Hand-moved slides on our press brake run on profile rails and need an end stop, four to a machine and 600 a year.

Measure from the rail's foot. The rail is 22 high, and its top has a flat 20.8 wide. The last hole in it takes an M6 screw and has an 11 mm counterbore at the top. The slide is a steel plate, 20 thick, whose underside passes 40 above the foot. It overhangs its bearing blocks by 30 mm or more at each end. The blocks have plastic end caps up to 38 high, which must never take the blow.

The heavier slide, with a sheet on it, weighs about 100 kg and is pushed by hand. Nothing limits the height above the plate.

The stop has to catch the steel plate before the bearing blocks arrive, so it must stand higher than the plate's underside. A sleeve 30 long on top of the 22 mm rail reaches 52 and meets 12 mm of the plate's 20 mm edge. The plate overhangs by 30 and the sleeve's radius is 10, so the end caps stay clear.

Its outside diameter is 20. That spans the 11 mm counterbore and still rests wholly on the rail's flat. The 6.6 bore passes one long M6 screw, which clamps the sleeve through the rail's existing hole; the rail needs no extra work.

Mild steel S235 is enough for a blow at hand speed. The part is turned from bar, drilled and parted off. Being round, it can be fitted either way up and at any angle.

The model, in CadQuery:

```python
"""Rail stop. z = 0 is its lower end, which stands on the rail's top, 22 above the rail's foot."""

import cadquery as cq

CLEAR = {4: 4.5, 5: 5.5, 6: 6.6, 8: 9, 10: 11, 12: 13.5, 16: 17.5, 20: 22, 24: 26, 30: 33}
STOP_D, STOP_HIGH = 20, 30
bore = CLEAR[6]
outside = STOP_D
high = STOP_HIGH

ring = cq.Workplane("XY").circle(outside / 2).circle(bore / 2).extrude(high)

result = ring
```
